A flat slotted stay stops the lid of our bench instrument at 100°. Its two pins, one under the lid and one under the hood's roof, each need a bracket of one design.

Each mounting face looks down and has two M3 inserts 14 mm apart. Take the point midway between them as datum. The pin is a shoulder screw with an M4 thread, a 9 mm washer and a lock nut 5 mm high. Its axis lies 12 mm below the mounting face, square to the line of the inserts. Its seat is 11 mm from the datum and faces away from it. The stay's middle runs 5.5 mm off the seat at the lid and 9.5 mm off it at the hood.

By its levers, a 10 N push on the open lid pulls the stay with 10 x 258 / 68 = 38 N. The air is humid. We need 1,000 a year.

Two faces at right angles, one for the inserts and one for the pin, make this a folded angle. At 1,000 a year it is laser-cut from 2 mm aluminium 5052-H32, bent once and anodised against the damp.

The holes are symmetrical about the middle, so the same piece turned half round serves lid and hood.

The pull acts up to 9.5 mm off the seat: 38 x 9.5 = 361 N mm. Even if all of it bent the leg's shorter section through the pin's hole, (19 - 4.1) x 2² / 6 = 9.9 mm³ would see 36 MPa, about a fifth of what this alloy bears.

The leg runs 7 mm past the pin's axis, which leaves 2.5 mm of metal below the washer. The flange is 20 mm long. Its 3.4 mm holes start 9.3 mm from the outside of the bend, well past the 4 mm outer radius, so bending doesn't pull them oval.

CAD program (build123d, mm):

```python
"""Stay bracket. The mounting face is on z = 0 and the pin's seat on x = 0, so the brief's datum, midway between the inserts, is at (11, 0, 0)."""

from build123d import *

ALU = 2
M3_CLEAR = 3.4
STAY_DROP = 12
STAY_HOLES = [(11, -7), (11, 7)]
CUT = Mode.SUBTRACT


def holes(plane, d, points, reach=8):
    """Round holes that reach to both sides of the plane."""
    with Locations(plane), Locations(*points):
        Cylinder(d / 2, 2 * reach, mode=CUT)


def outline(*corners):
    """A polygon of (x, y) or (x, y, fillet)."""
    face = Face(Wire.make_polygon([c[:2] for c in corners]))
    for x, y, radius in (c for c in corners if len(c) == 3):
        face = face.fillet_2d(radius, [face.vertices().sort_by_distance((x, y, 0))[0]])
    add(face if face.normal_at().Z > 0 else -face)


def folded(plane, t, path, start, end):
    """Sheet that lies left of the path, with bends of inside radius t (or a corner's third number), from start to end along the plane's normal."""
    ways = [(Vector(b[:2]) - Vector(a[:2])).normalized() for a, b in zip(path, path[1:])]
    right, left = [], []
    for point, before, after in zip(path, ways[:1] + ways, ways + ways[-1:]):
        turn, inner = round(before.cross(after).Z), (*point, t)[2]
        away = Vector(0, 0, 1).cross(before + after) * t / (1 + before.dot(after))
        right.append((*point[:2], *[inner + t * (turn > 0)] * abs(turn)))
        left.append((point[0] + away.X, point[1] + away.Y, *[inner + t * (turn < 0)] * abs(turn)))
    with BuildSketch(plane.offset(start)) as section:
        outline(*right, *left[::-1])
    extrude(section.sketch, end - start)


with BuildPart() as bracket:
    folded(Plane.XZ, ALU, [(20, 0), (0, 0), (0, -STAY_DROP - 7)], -16, 16)
    holes(Plane.XY, M3_CLEAR, STAY_HOLES)
    holes(Plane.YZ, 4.1, [(0, -STAY_DROP)])

result = bracket.part
```
